Belly of a folding toy drone. x is from the centre plane, y toward the tail, z up from the floor it stands on.
- A frame closes it at z 25.7. From y 36 back, the frame's hinge housings come down to z 12.7, their front edges running 3 degrees toward the tail on the way down, and the side walls end there. Screws (1.4 x 5) rise into frame bosses with faces at z 20, (±12.5, -37.4), and z 8, (±15.3, 58.5).
- Rear arm hinges at (±18.1, 50): 6.4 mm hollow pivots end at z 4.7, roots start at z 6.5, and leads leave below. Each arm's spring finger screws down at (±8.4, 38), z 7.6.
- The battery, 28.6 mm wide with its underside at z 14.5, slides in from the tail to y -9.2. Its latch straddles a 1 mm wall at y 60.8.
- Folded rear pods reach in to x ±15.6 at y -16.3, z 3.7 to 4.9.
- Camera axles, 4 mm, at y -46.5, z 19.6, out to x ±11.3, dropped in from above. The camera's body between them is 17 mm wide and looks out forward.
- A 0.9 W radio board at z 5.6 has screws at (-8.5, -30.5) and (8.5, -9.5).
- A driver must reach (±7, -35.2) and (±11.4, 30) from below.
- 300,000 a year.

Battery and folded pods fix the width between them: 14.3 mm of half battery inside, pods at 15.6 mm outside. That leaves room for a 1.0 mm wall, so the hull is 31.8 mm wide at the rim and tapers downward. Moulded ABS gives that wall with the bosses in one piece.

The battery rides on a 1 mm keel, and four round ribs centre it with 0.15 mm of play a side. The tail wall that catches its latch has two gussets.

At the rear, two jaws carry the hinge seats. Each is a 6.6 mm bore for the 6.4 mm pivot, with a well below and a slot to one side for the leads. The finger's boss and the post for its tail stand on the same floor, so one mould sets the detent's position.

The camera's axle slots open upward, which needs no slide. Eight slots under the radio board let its heat out, four 3.2 mm holes admit the driver, and two feet 1.2 mm high carry the tail.

The model, in FreeCAD:

```python
"""Lower shell."""

import math

import FreeCAD as App
import Part
from FreeCAD import Vector


def tan(degrees):
    return math.tan(math.radians(degrees))


WALL = 1.0
DRAFT = 1.0
LEAD_IN = 0.3
RIB_DRAFT = 0.7
SHUT_OFF = 3  # lean of the edges along which a mould's halves shut on each other
INSIDE_R = 0.5  # in the corners between walls, and at the roots of ribs and bosses
STOUT = 1.2  # thickness of the posts for the spring fingers' tails; their lower part is twice as thick
PILOT, CLEAR, COUNTERBORE = 1.1, 1.6, 3.2
BOSS_D = 3.4
TOWER_D = 5.2
FRONT = (73.5, -61, 27, -31)
REAR = (82, 67, 2.5, 11)
PIVOT = (-66, 4.5)
HEEL_X = -64.5
ROOT_LOW = 4
TRUNNION_D = 6.4
TRUNNION_BORE = 2.8
TRUNNION_END = 2.2
WIRE_SLOT = 1.8
PIVOT_PLAY = 0.2
SEAT_WALL = 1.8
LEAD_D = 0.8
SEAT_Z = -0.3  # floor under the hinge
DETENT_ANGLE = 202
DETENT_R = 7.2
DETENT_REACH = 13.6
DETENT_TAIL = 9
DETENT_Z = (5.1, 9.7)
DETENT_TAIL_X = (-0.8, 1.6)
STOP_AT, STOP_FACE = (HEEL_X - TOWER_D / 2, -4.4), (HEEL_X + 0.1, -3.6)  # the post that stops the open arm, and its flat
DECK_Z = FRONT[2] + SEAT_Z  # top of the frame's deck, on which the upper shell stands
UNDER_Z = DECK_Z - WALL
BELLY_Z = REAR[2] + SEAT_Z - WALL
SHELL_SCREWS = [(7, -35.2), (11.4, 30)]
HIP_Y = 36  # where the rear hinge housings begin
JAW_ROOT = (15.2, 36.4)
JAW_PLAN = [(20.2, 37.4), (23.7, 43), (23.7, 55.5), (17.6, 61.4)]
JAW_TOP = REAR[2] + ROOT_LOW - PIVOT_PLAY
HULL_HALF, HULL_NOSE, HULL_CORNER, BILGE = 15.9, -50.5, 3, 2.2
BOW = [(HULL_NOSE, 18.6), (-37, BELLY_Z)]
HULL_END = [(HIP_Y - 0.1 + (DECK_Z - z) * tan(SHUT_OFF), z) for z in (UNDER_Z, JAW_TOP)]  # where its side walls meet the hinge housings
HULL_SCREW, HULL_JOINT, JAW_JOINT = (12.5, -37.4), 20, 8
FOOT_AT, FOOT = (16, 44), (3, 6)
KEEL_Y = (-5, 56.5)  # the rib on which the battery slides
GUIDE_Y, GUIDE_D, GUIDE_TOP, GUIDE_PLAY = (2, 28), 4, 17, 0.15  # round ribs that centre the battery before it meets the contacts
LEAD_CLIPS, LEAD_CLIP = [(4.5, 24, 4.2), (8.4, -4.6, 8.4)], (4.6, 2)  # forks that grip the rear motors' leads
GRILLE_Y, GRILLE_PITCH, GRILLE_SLOT = (-25, -15), 3.2, (1.4, 7)
CAMERA_AT = (-46.5, 19.6)
CAMERA_SILL = 12.4
AXLE_D = 4
CHEEK_X = (8.8, 11.2)
AXLE_PLAY = 0.2
PACK_HALF = 14.3
PACK_Z = (14.5, 25.5)
LATCH_W = 11
LATCH_SLOT = 1.1
TAIL_WALL_Y = JAW_PLAN[-1][1] - WALL / 2 - 0.1
VIDEO_Y = -20
VIDEO_Z = 5.6
VIDEO_HOLES = [(-8.5, -10.5), (8.5, 10.5)]


def both_sides(*points):
    return [(s * x, y) for x, y in points for s in (1, -1)]


def pos(x, y, z=0.0, turn=0.0):
    return App.Placement(Vector(x, y, z), App.Rotation(Vector(0, 0, 1), turn))


def placed(place, shape):
    return shape.transformed(place.toMatrix())


def outline(half, z, inset):
    """A closed wire at height z, symmetric about x = 0, from its right half."""
    points = [Vector(x, y, z) for x, y in half] + [Vector(-x, y, z) for x, y in reversed(half)]
    inward = [Vector(0, 0, 1).cross(b - a).normalize() for a, b in zip(points, points[1:] + points[:1])]
    corners = [p + (m + n) * (inset / (1 + m.dot(n))) for p, m, n in zip(points, inward[-1:] + inward[:-1], inward)]
    return Part.makePolygon(corners + corners[:1])


def slot(x, y, z, size):
    """A closed wire at height z, round at both ends and long in y."""
    r = size[0] / 2
    c = size[1] / 2 - r
    return Part.Wire([
        Part.LineSegment(Vector(x + r, y - c, z), Vector(x + r, y + c, z)).toShape(),
        Part.Arc(Vector(x + r, y + c, z), Vector(x, y + c + r, z), Vector(x - r, y + c, z)).toShape(),
        Part.LineSegment(Vector(x - r, y + c, z), Vector(x - r, y - c, z)).toShape(),
        Part.Arc(Vector(x - r, y - c, z), Vector(x, y - c - r, z), Vector(x + r, y - c, z)).toShape(),
    ])


def pins(places, d, z0, z1, draft=DRAFT):
    """Round bosses or core pins, d across at z1 and growing toward their root at z0."""
    height = abs(z1 - z0)
    root = d / 2 + height * tan(draft)
    low, high = (root, d / 2) if z1 > z0 else (d / 2, root)
    shapes = []
    for x, y in places:
        base = Vector(x, y, min(z0, z1))
        if draft:
            shapes.append(Part.makeCone(low, high, height, base))
        else:
            shapes.append(Part.makeCylinder(d / 2, height, base))
    return Part.makeCompound(shapes)


def bores(places, d, mouth, floor):
    """Straight seats with a lead-in at the mouth."""
    lead_in = pins(places, d, mouth, mouth + math.copysign(LEAD_IN, floor - mouth), draft=45)
    return pins(places, d, mouth, floor, draft=0).fuse(lead_in)


def pilots(places, mouth, floor):
    """Cored holes for tapping screws, of the pilot's size at half depth."""
    return pins(places, PILOT - abs(floor - mouth) * tan(DRAFT), mouth, floor)


def ribs(places, size, z0, z1, draft=RIB_DRAFT):
    """Oblong ribs or cores, of that size at z1 and growing toward their root at z0."""
    height = abs(z1 - z0)
    grow = height * tan(draft)
    end = (size[0] / 2, size[1] / 2)
    root = (end[0] + grow, end[1] + grow)
    (x0, y0), (x1, y1) = (root, end) if z1 > z0 else (end, root)
    # A wedge narrows along y, so it is stood upright
    rib = Part.makeWedge(-x0, 0, -y0, -y1, -x1, x0, height, y0, y1, x1)
    rib = rib.rotated(Vector(0, 0, 0), Vector(1, 0, 0), 90)
    return Part.makeCompound([rib.translated(Vector(x, y, min(z0, z1))) for x, y in places])


def rooted(shape, z):
    """Ribs or bosses that stand on a wall at height z, with a fillet round their roots."""
    wall = Part.makeBox(200, 200, WALL, Vector(-100, -100, z - WALL))
    standing = wall.fuse(shape).removeSplitter()
    roots = [e for e in standing.Edges if abs(e.CenterOfMass.z - z) < 0.001 and e.Length < 199]
    return standing.makeFillet(INSIDE_R, roots).cut(wall)


def across(profile, half):
    """A side profile in y and z, drawn out to both sides of the middle."""
    points = [Vector(-half, y, z) for y, z in profile]
    return Part.Face(Part.makePolygon(points + points[:1])).extrude(Vector(2 * half, 0, 0))


def both_hands(shape):
    # mirror() applies a shape's own placement twice; a compound around it has none
    other = Part.makeCompound([shape]).mirror(Vector(0, 0, 0), Vector(1, 0, 0))
    return shape.fuse(other)


def arm_place(row, side):
    x, y, z, sweep = row
    return pos(side * x, y, z, sweep if side > 0 else 180 - sweep)


REAR_LEFT = arm_place(REAR, -1)


def plan_point(place, x, y):
    at = place.multVec(Vector(x, y, 0))
    return abs(at.x), at.y


REAR_PIVOT = plan_point(REAR_LEFT, *PIVOT)
REAR_STOP = plan_point(REAR_LEFT, *STOP_AT)
DETENT_PLACE = pos(*PIVOT, turn=DETENT_ANGLE) * pos(DETENT_R, -DETENT_REACH)
TOWARD_STOP = pos(*PIVOT, turn=math.degrees(math.atan2(STOP_AT[1] - PIVOT[1], STOP_AT[0] - PIVOT[0])))


def stop_post(root, end):
    """A post with a flat for the open arm's heel, between two heights in the arm's coordinates."""
    post = pins([STOP_AT], TOWER_D - 0.2, root, end, draft=RIB_DRAFT)
    return post.fuse(ribs([(STOP_FACE[0] - 0.5, STOP_FACE[1])], (1, 2.8), root, end, draft=0.5))


def hinge_seat():
    """The socket for an arm's hollow pivot, open on one side for the leads, and the boss and post of its detent."""
    eye = DETENT_PLACE.Base
    seat = rooted(pins([PIVOT], TRUNNION_D + 2 * SEAT_WALL, SEAT_Z, ROOT_LOW - PIVOT_PLAY), SEAT_Z)
    web = rooted(ribs([(TRUNNION_D / 2 + 2.2, 0)], (3.6, 3.6), SEAT_Z, ROOT_LOW - PIVOT_PLAY), SEAT_Z)
    seat = seat.fuse(placed(TOWARD_STOP, web)).removeSplitter()  # web to the stop
    seat = seat.cut(bores([PIVOT], TRUNNION_D + PIVOT_PLAY, ROOT_LOW - PIVOT_PLAY, TRUNNION_END))
    seat = seat.cut(pins([PIVOT], TRUNNION_BORE + 0.6, ROOT_LOW, SEAT_Z))
    wires = ribs([(TRUNNION_D / 2, 0)], (TRUNNION_D - 1, WIRE_SLOT), ROOT_LOW, SEAT_Z)
    seat = seat.cut(placed(pos(*PIVOT, turn=DETENT_ANGLE), wires))
    seat = seat.fuse(rooted(pins([(eye.x, eye.y)], BOSS_D + 0.4, SEAT_Z, DETENT_Z[0]), SEAT_Z))
    for wide, top in ((STOUT, DETENT_Z[0] + 1.8), (2 * STOUT, DETENT_Z[0] - 0.2)):
        post = ribs([(wide / 2 - STOUT + DETENT_TAIL_X[0] - 0.02, 1.5 - DETENT_TAIL)], (wide, 3), SEAT_Z, top)
        seat = seat.fuse(placed(DETENT_PLACE, post))
    rib = ribs([(DETENT_TAIL_X[0] - WALL / 2, -DETENT_TAIL / 2 + 0.5)], (WALL, DETENT_TAIL - 3), SEAT_Z, DETENT_Z[0] - 0.4)
    seat = seat.fuse(placed(DETENT_PLACE, rooted(rib, SEAT_Z))).removeSplitter()
    return seat.cut(pilots([(eye.x, eye.y)], DETENT_Z[0], SEAT_Z + 0.4))


def cheek_slot():
    """The slots that take the camera's axles, with their round seats; tongues on the frame close them from above."""
    y, z = CAMERA_AT
    half = (AXLE_D + AXLE_PLAY) / 2
    x = CHEEK_X[1] + 0.2
    left, right = Vector(-x, y - half, z), Vector(-x, y + half, z)
    top_left, top_right = Vector(-x, y - half - 0.1, UNDER_Z), Vector(-x, y + half + 0.1, UNDER_Z)
    profile = Part.Wire([
        Part.Arc(left, Vector(-x, y, z - half), right).toShape(),
        Part.LineSegment(right, top_right).toShape(),
        Part.LineSegment(top_right, top_left).toShape(),
        Part.LineSegment(top_left, left).toShape(),
    ])
    return Part.Face(profile).extrude(Vector(2 * x, 0, 0))


def hull_form(inset, blend=0.0):
    """The lower shell as one solid; with an inset, the room inside, whose corners blend rounds."""
    deep, end = UNDER_Z - BELLY_Z, [(y + 3 * inset, z) for y, z in reversed(HULL_END)]
    half = [(HULL_HALF - HULL_CORNER, HULL_NOSE), (HULL_HALF, HULL_NOSE + 1.5 * HULL_CORNER), (HULL_HALF, 50)]
    bilge = HULL_HALF - deep * tan(DRAFT) - BILGE - 0.7 * inset
    (y0, z0), (y1, _) = BOW
    slant = (y1 - y0) / (z0 - BELLY_Z)
    shift = inset * math.hypot(1, slant)
    jaw = [JAW_ROOT, *JAW_PLAN]
    form = Part.makeLoft([outline(half, UNDER_Z, inset), outline(half, BELLY_Z + inset, inset + (deep - inset) * tan(DRAFT))], True, True)
    form = form.common(across([(y0 + shift - 10 * slant, z0 + 10), (y1 + shift, BELLY_Z), (end[0][0], BELLY_Z), *end, (end[1][0], z0 + 10)], 30))
    # Both bilges lean at 45 degrees and would meet in a keel line below the belly
    keel_z = BELLY_Z + inset - bilge
    vee = [Vector(0, -70, keel_z), Vector(40, -70, keel_z + 40), Vector(-40, -70, keel_z + 40)]
    form = form.common(Part.Face(Part.makePolygon(vee + vee[:1])).extrude(Vector(0, 140, 0))).removeSplitter()
    if blend:
        form = form.makeFillet(blend, [e for e in form.Edges if e.CenterOfMass.y < HIP_Y and e.CenterOfMass.z < UNDER_Z - blend])
    jaws = Part.makeLoft([outline(jaw, JAW_TOP, inset), outline(jaw, BELLY_Z + inset, inset + (JAW_TOP - BELLY_Z - inset) * tan(2 * DRAFT))], True, True)
    if blend:
        jaws = jaws.makeFillet(blend, [e for e in jaws.Edges if e.CenterOfMass.z < JAW_TOP - blend])
    return form.fuse(jaws).removeSplitter()


def camera_bay():
    return ribs([(0, HULL_NOSE)], (2 * CHEEK_X[0], 22), UNDER_Z, CAMERA_SILL)


def make_lower_shell():
    """Battery bay, camera bay and the lower jaws of the rear hinges."""
    floor, sill = BELLY_Z + WALL, PACK_Z[0]
    video = [(x, VIDEO_Y + y) for x, y in VIDEO_HOLES]
    inside = ribs(both_sides((sum(CHEEK_X) / 2 + 0.15, CAMERA_AT[0] - 1)), (CHEEK_X[1] - CHEEK_X[0] - 0.3, 10), floor, UNDER_Z - 0.2, draft=0.5)
    for shape in (
        pins(both_sides(HULL_SCREW), TOWER_D, floor, HULL_JOINT),
        rooted(pins(video, BOSS_D, floor, VIDEO_Z), floor),
        rooted(ribs([(-x, y) for x, y in video], (WALL, 3), floor, VIDEO_Z), floor),
        pins(both_sides(*[(PACK_HALF + GUIDE_PLAY + GUIDE_D / 2 + 0.03, y) for y in GUIDE_Y]), GUIDE_D, floor, GUIDE_TOP, draft=RIB_DRAFT),
    ):
        inside = inside.fuse(shape)
    inside = inside.common(hull_form(WALL / 2))

    shell = hull_form(0).cut(hull_form(WALL, INSIDE_R))
    shell = shell.fuse(inside)
    seats = both_hands(placed(REAR_LEFT, hinge_seat()))
    shell = shell.fuse(seats.common(across([(0, 0), (70, 0), (70, sill), (0, sill)], JAW_PLAN[1][0] - 0.4)))
    shell = shell.fuse(ribs(both_sides((JAW_PLAN[1][0] - 1.4, REAR_PIVOT[1])), (1.8, 6.4), floor, JAW_TOP - 0.1))
    shell = shell.fuse(both_hands(placed(REAR_LEFT, stop_post(SEAT_Z - WALL / 2, JAW_JOINT - REAR[2]))))
    # The keel and the gusseted tail wall carry the battery, and the wall catches its latch
    shell = shell.fuse(rooted(ribs([(0, sum(KEEL_Y) / 2)], (WALL, KEEL_Y[1] - KEEL_Y[0]), floor, sill, draft=0.5), floor))
    shell = shell.fuse(ribs([(0, TAIL_WALL_Y)], (2 * (REAR_STOP[0] - TOWER_D / 2) - 0.6, WALL), JAW_TOP, sill, draft=0.5))
    shell = shell.fuse(rooted(ribs(both_sides((LATCH_W / 2 + LATCH_SLOT + WALL, JAW_PLAN[-1][1] - 3.05)), (WALL, 4.3), floor, sill, draft=0.5), floor))
    for x, y, z in LEAD_CLIPS:
        shell = shell.fuse(rooted(ribs(both_sides((x, y)), (LEAD_CLIP[0], WALL), floor, z + LEAD_CLIP[1] - LEAD_D / 2), floor))
        shell = shell.cut(ribs(both_sides((x, y)), (2 * LEAD_D, 2 * WALL), z + LEAD_CLIP[1], z - LEAD_D / 2, draft=2))
    shrink = 2 * BELLY_Z * tan(10)
    for x, y in both_sides(FOOT_AT):
        sole = slot(x, y, 0, (FOOT[0] - shrink, FOOT[1] - shrink))
        shell = shell.fuse(Part.makeLoft([slot(x, y, BELLY_Z, FOOT), sole], True, True))
    shell = shell.removeSplitter()
    for cut in (camera_bay(), cheek_slot()):
        shell = shell.cut(cut)
    # Screw wells, holes for the driver to reach the upper shell's screws, and the grille under the video module
    for places, joint in ((both_sides(HULL_SCREW), HULL_JOINT), (both_sides(REAR_STOP), JAW_JOINT)):
        shell = shell.cut(pins(places, COUNTERBORE - 0.2, 0, joint - WALL, draft=0.5))
        shell = shell.cut(pins(places, CLEAR, joint - WALL, joint, draft=0))
    shell = shell.cut(pilots(video, VIDEO_Z, floor - 0.4))
    grille = [
        Part.Face(slot(k * GRILLE_PITCH, y, BELLY_Z, GRILLE_SLOT)).extrude(Vector(0, 0, 2 * WALL))
        for k in (-1.5, -0.5, 0.5, 1.5) for y in GRILLE_Y
    ]
    shell = shell.cut(Part.makeCompound(grille))
    shell = shell.cut(pins(both_sides(*SHELL_SCREWS), COUNTERBORE, BELLY_Z, BELLY_Z + 2 * WALL, draft=0))
    return shell.removeSplitter()


result = make_lower_shell()
Part.show(result)
```
